This part carries a battery's management board, about 1 kg with its fittings, and goes in and out from the lid's side. 1,000 a year, indoors.

Coordinates: x from the case's middle, y from the floor sheet toward the lid, z from the top of two support blocks.

- Blocks: M4 threads at x ±58 and ±118, y 6. They are screwed to the tray on the bench, go in with it and reach down to z −10.
- A steel plate's edge at y 201: M4 threads at x −58, 0 and 150, z −14.9.
- Between x 70 and 137 on either side, the plate has an ear toward the lid, up to z −10.9, with a rail on it that ends at z −8.9. Tray and blocks pass over both rails on their way in and out, and can be lifted 1.5 mm for it.
- Board: 300 × 176, centred on x 13, y 111, underside at z 6. M4 fixings at x −131, −18, 58 and 157, y 31 and 191.
- Live screws under the board at x −110 ±6 and −42 ±6, y 186, with 9 mm washers, reach down to z 1. Keep 3 mm away.

Bolt heads below reach z −4. A breaker is withdrawn past x −140. Tightening a bolt puts a couple of 106 N into the fixings at x −131 and −18, y 191.

The tray is a flat sheet with one bend: 1.5 mm DC01, laser cut, folded and zinc plated.

- The flat is 304 mm wide, 2 mm more than the board at each side. Its left edge at x −139 stays out of the breaker's way.
- At the lid's side an 11 mm flange turns down toward the steel plate. It ends at z −9.5, 1.4 mm above the plate's ears. With the tray lifted 1.5 mm, the flange passes the rails with 0.9 mm to spare and the blocks with 0.4 mm. Three tabs, 18 mm wide, run on from it to the plate's threads, so these screws face the lid. Their 5 mm holes leave 0.5 mm all round for welding scatter.
- Eight 7.1 mm holes take pressed-in standoffs, two of which lead the 106 N couple into the sheet.
- Four 4.5 mm holes near the floor fit the support blocks.
- The live screws reach below the sheet's upper face. Two slots of 28 × 16 mm make room for them and leave 3.5 mm round the washers.

The model, in OpenSCAD:

```openscad
// BMS tray. The management board (BMS) and the support blocks are screwed to it on the bench. It goes in from the lid's side, and the screws that then hold it face lid or underside.
// y counts from the middle of the case's depth, so the floor sheet lies at y -123; x and z are the brief's.

$fn = 96;
eps = 0.01;

SIDES = [-1, 1];
SLAB_CORNER = 2;  // of the sheet at the floor, and of the tabs
CLEAR_4 = 4.5;
WIDE_CLEAR_4 = 5;  // across bends and welds
STANDOFF_HOLE_4 = 7.1;
DEPTH = 250;
SHEET = 2;
UNDER_Y = -DEPTH / 2;
FLOOR_Y = UNDER_Y + SHEET;
UNDER_SCREW_PITCH = 88;
UNDER_SCREW_Z = 620;
CELL_T = 71.7;
POLE_PITCH = 123;
ROW = 8;
SEPARATOR = [175, 204, 0.5];
CELL_PAD = [170, 200, 3];
PAD_SQUEEZE = 1;
CELL_GAP = SEPARATOR[2] + CELL_PAD[2] - PAD_SQUEEZE;
CELL_PITCH = CELL_T + CELL_GAP;
STACK = ROW * CELL_PITCH + CELL_GAP;  // the row of cells behind the steel plate
WALL_LINER_T = 0.5;
CHANNEL = 176;
FRAME_H = 201;
FRAME_W = 30;
PLATE_T = 8;
ROW_X = FRAME_W / 2 + WALL_LINER_T + CHANNEL / 2;
STACK_REAR = SHEET + PLATE_T;
STACK_FRONT = STACK_REAR + STACK;
CRADLE_TOP = FLOOR_Y + FRAME_H;
INNER_X = ROW_X - POLE_PITCH / 2;
TRAY_T = 1.5;
TRAY_W = 304;
TRAY_FLANGE = 11;
TRAY_TAB = 18;
TRAY_TAB_XS = [-58, 0, 150];
TRAY_FOOT = [100, 12, 10];
TRAY_FOOT_SCREW_PITCH = 60;
TRAY_Z = UNDER_SCREW_Z + TRAY_FOOT[2] / 2;
BMS_AT = [13, -12];
BMS_HOLES = [for (x = [-144, -31, 45, 144], y = [-80, 80]) [x, y]];  // the board's fixings, from its middle
PACK_BAR_X = -110;
BMS_BAR_SCREW_Y = 63;
BMS_BAR_SCREW_PITCH = 12;
BMS_BAR_NUT_ROOM = 16;

BMS_BAR_XS = [PACK_BAR_X, -INNER_X];  // P-, B-
FLANGE_END = TRAY_T - TRAY_FLANGE;
TAB_END = STACK_FRONT - TRAY_Z;

// Points of an arc, from one angle to another.
function arc(centre, radius, from, to, steps = 24) =
    [for (k = [0 : steps])
        let (a = from + (to - from) * k / steps)
        centre + radius * [cos(a), sin(a)]];

// The section of the folded sheet, y to the right and z up. The inner radius is the sheet's thickness.
module section() {
    bend = [CRADLE_TOP - TRAY_T, -TRAY_T];
    polygon(concat(
        [[FLOOR_Y - eps, 0]],
        arc(bend, TRAY_T, 90, 0),
        [[CRADLE_TOP, FLANGE_END], [CRADLE_TOP + TRAY_T, FLANGE_END]],
        arc(bend, 2 * TRAY_T, 0, 90),
        [[FLOOR_Y - eps, TRAY_T]]
    ));
}

// The tray from above, with rounded corners at the floor.
module outline() {
    hull() {
        for (side = SIDES)
            translate([BMS_AT[0] + side * (TRAY_W / 2 - SLAB_CORNER), FLOOR_Y + SLAB_CORNER])
                circle(SLAB_CORNER);
        translate([BMS_AT[0] - TRAY_W / 2, CRADLE_TOP])
            square([TRAY_W, TRAY_T + 1]);
    }
}

module folded_sheet() {
    intersection() {
        translate([BMS_AT[0], 0, 0])
            rotate([90, 0, 90])
                linear_extrude(TRAY_W + 2, center = true)
                    section();
        translate([0, 0, -TRAY_FLANGE])
            linear_extrude(TRAY_FLANGE + TRAY_T + 1)
                outline();
    }
}

module tab() {
    translate([0, CRADLE_TOP + TRAY_T, 0])
        rotate([90, 0, 0])
            linear_extrude(TRAY_T)
                hull() {
                    for (side = SIDES)
                        translate([side * (TRAY_TAB / 2 - SLAB_CORNER), TAB_END + SLAB_CORNER])
                            circle(SLAB_CORNER);
                    translate([-TRAY_TAB / 2, FLANGE_END - 1])
                        square([TRAY_TAB, 1 + eps]);
                }
}

module slot(pitch, wide) {
    hull()
        for (side = SIDES)
            translate([side * pitch / 2, 0])
                circle(d = wide);
}

module floor_cuts() {
    for (x = BMS_BAR_XS)
        translate([x, BMS_BAR_SCREW_Y])
            slot(BMS_BAR_SCREW_PITCH, BMS_BAR_NUT_ROOM);
    for (hole = BMS_HOLES)
        translate(BMS_AT + hole)
            circle(d = STANDOFF_HOLE_4);
    for (foot = SIDES, screw = SIDES)
        translate([foot * UNDER_SCREW_PITCH + screw * TRAY_FOOT_SCREW_PITCH / 2, FLOOR_Y + TRAY_FOOT[1] / 2])
            circle(d = CLEAR_4);
}

difference() {
    union() {
        folded_sheet();
        for (x = TRAY_TAB_XS)
            translate([x, 0, 0])
                tab();
    }
    translate([0, 0, -eps])
        linear_extrude(TRAY_T + 2 * eps)
            floor_cuts();
    for (x = TRAY_TAB_XS)
        translate([x, CRADLE_TOP + TRAY_T + eps, TAB_END + PLATE_T / 2])
            rotate([90, 0, 0])
                cylinder(d = WIDE_CLEAR_4, h = TRAY_T + 2 * eps);
}
```
